Two identical discs, half a turn apart, roll inside a ring of forty 4 mm pins on a 100 mm circle, and each advances one pin for every turn that its cranks, of 0.9 mm throw, make in their carrier. From its centre a disc meets two needle bearings of 26 mm outside diameter at 27.5 mm on the X axis, six 16 mm posts at 33 mm radius (50, 90, 130, 230, 270 and 310 degrees) that it must not touch, and a central shaft of up to 17.25 mm; it has 10 mm of axial room. The worst load is 416 N m, with 13.5 kN at one bearing, play at the pins may add 0.4 arcminutes at most to the output's backlash, the pins are slid in after the discs, profile grinding is bought outside as the last step, and 24,000 discs are needed a year.

Thirty-nine lobes on forty pins give one pin of advance a crank turn. The pins act at a lever of 0.9 × 39 = 35.1 mm, so 0.002 mm of play on each driving flank gives 0.39 arcminutes. Tips and roots, which don't drive, get 0.01 mm.

The needles roll directly in the 26 mm bores, so the disc is 16MnCr5: forged, turned, milled and carburised. Faces and bores are ground here, and the lobes are form-ground outside from the finished bores.

The post holes are 18.5 mm, which leaves 0.35 mm beyond the orbit, and the central one is 22 mm. The thinnest web, between that and a bearing bore, is 3.5 mm. A thickness of 9.8 mm leaves 0.2 mm to run free. The lobes' edges have a 0.3 mm lead-in for the pins. A 3 mm hole beside one bearing bore shows which way round the disc lies, because the second must be turned by 180 degrees.

The part in build123d (millimetres):

```python
"""Cycloid disc."""

from math import atan2, cos, pi, radians, sin, sqrt
from build123d import *

MODULE = 1.25
PINION_TEETH = 11
GEAR_TEETH = 33
CRANK_R = MODULE * (PINION_TEETH + GEAR_TEETH) / 2
PINS = 40
PIN_D = 4
PIN_CIRCLE = 100
THROW = 0.9
LOBES = PINS - 1
DISC_T = 9.8
LOBE_PLAY, TIP_PLAY = 0.002, 0.01  # on the driving flanks, and at tips and roots; trimmed by the grade of the pins
TIMING_D, TIMING_R, TIMING_ANGLE = 3, 40, 27  # timing hole: those of the two discs lie beside opposite cranks
FLANK_SHARE = sqrt(1 - (2 * THROW * PINS / PIN_CIRCLE) ** 2)  # of a radial shift, on the driving flanks
LOBE_SHIFT = (TIP_PLAY - LOBE_PLAY) / (1 - FLANK_SHARE)
SHAFT_WAY, POST_WAY = 22, 18.5
CAGE_OD = 26
BREAK = 0.3
POST_R = 33
POST_SPREAD = 40


def polar(radius, angle):
    return radius * cos(radians(angle)), radius * sin(radians(angle))


CRANKS = [polar(CRANK_R, a) for a in (0, 180)]
DOWEL_POSTS = [polar(POST_R, a) for a in (90, 270)]
SCREW_POSTS = [polar(POST_R, a + s) for a in (90, 270) for s in (-POST_SPREAD, POST_SPREAD)]
TIMING_HOLE = polar(TIMING_R, TIMING_ANGLE)


def lobe_point(turn, offset=0):
    """The disc's outline, a shortened epicycloid less the pin's radius; turn counts lobes from the root on +X."""
    t, radius = 2 * pi * turn / LOBES, PIN_CIRCLE / 2 - LOBE_SHIFT
    normal = atan2(radius * sin(t) - THROW * PINS * sin(PINS * t), radius * cos(t) - THROW * PINS * cos(PINS * t))
    inward = PIN_D / 2 + TIP_PLAY - LOBE_SHIFT - offset
    return (radius * cos(t) - THROW * cos(PINS * t) - inward * cos(normal), radius * sin(t) - THROW * sin(PINS * t) - inward * sin(normal))


with BuildPart() as disc:
    with BuildSketch():
        with BuildLine():
            for lobe in range(LOBES):
                Spline([lobe_point(lobe + (1 - cos(pi * k / 20)) / 2) for k in range(21)])
        make_face()
        Circle(SHAFT_WAY / 2, mode=Mode.SUBTRACT)
        with Locations(SCREW_POSTS + DOWEL_POSTS):
            Circle(POST_WAY / 2, mode=Mode.SUBTRACT)
        with Locations(TIMING_HOLE):
            Circle(TIMING_D / 2, mode=Mode.SUBTRACT)
    extrude(amount=DISC_T)
    # Lead-in for the pins, which are fed in after the discs
    chamfer([edge for face in disc.faces().filter_by(Plane.XY) for edge in face.outer_wire().edges()], BREAK)
    for face in (Plane.XY.offset(DISC_T), Plane.XY.rotated((180, 0, 0))):
        with Locations(face), Locations(CRANKS):
            CounterSinkHole(CAGE_OD / 2, CAGE_OD / 2 + BREAK, DISC_T, 90)

result = disc.part
```
